Two of these hold an aquarium filter to the inside of the tank's glass, so we need 200,000 a year. They live under water and get pulled off at every cleaning.

Each hooks into an ear on the filter, 3 mm thick. The ear has a keyhole: a 6.5 mm entry, and above it a slot 4 mm wide. There are 2.7 mm free in front of the ear. The glass is 3 mm behind it once the filter is pressed home. The ears are 40 mm apart.

With the water lowered, a full filter weighs 4 N, so count on 2 N down and 0.5 N away from the glass for each one. They must come out of the ear by hand for replacement.

EPDM rubber stays soft in water. The cup is 27 mm across, which leaves 13 mm between the pair. At a friction of about 0.5, the 2 N down needs 4 N of pressing. With the pull that makes 4.5 N, or a vacuum of about 8 kPa over its 573 mm², still to be tested.

Free, the lip stands 6.5 mm behind the ear and the crown 3 mm, so the dish is 3.5 mm deep. Pressing the filter home brings the crown to the glass and drives the water out, and the rubber's spring then makes the suction. The lip thins to 0.8 mm so that it follows the glass.

The stud is 4.4 mm thick in the 4 mm slot, so it grips and does not rattle. Its 6.5 mm head passes the keyhole's entry and is 2 mm high, inside the 2.7 mm available. The filter's own weight keeps the stud at the closed end of the slot.

It is press cured in one piece, parted at the back of the lip. The stud's head is soft enough to strip out of the cavity.

CAD program (CadQuery, mm):

```python
"""Suction cup."""

import cadquery as cq

EAR_T = 3
CUP_D = 27
CUP_H, CUP_LIP, CUP_CROWN, CUP_HUB_D, CUP_HUB_H = 6.5, 0.8, 3, 9, 1.3
STUD_D, STUD_HEAD_D, STUD_HEAD_H = 4.4, 6.5, 2


def make_cup():
    """Along z from the back of its ear."""
    lip, hub, stud, head, end = CUP_D / 2, CUP_HUB_D / 2, STUD_D / 2, STUD_HEAD_D / 2, -EAR_T - STUD_HEAD_H
    rim, depth = lip - CUP_LIP / 2, CUP_H - CUP_CROWN
    hollow_r = (rim**2 + depth**2) / (2 * depth)  # level at the crown
    return (
        cq.Workplane("XZ")
        .moveTo(0, CUP_CROWN)
        .lineTo(0, end)
        .lineTo(stud, end)
        .lineTo(head, -EAR_T - CUP_LIP)
        .lineTo(head, -EAR_T)
        .lineTo(stud, -EAR_T)
        .lineTo(stud, 0)
        .lineTo(hub, 0)
        .lineTo(hub, CUP_HUB_H)
        .radiusArc((lip, CUP_H - CUP_LIP), -CUP_D)
        .lineTo(lip, CUP_H)
        .lineTo(rim, CUP_H)
        .radiusArc((0, CUP_CROWN), hollow_r)
        .close()
        .revolve(360, (0, 0, 0), (0, 1, 0))
    )


result = make_cup()
```
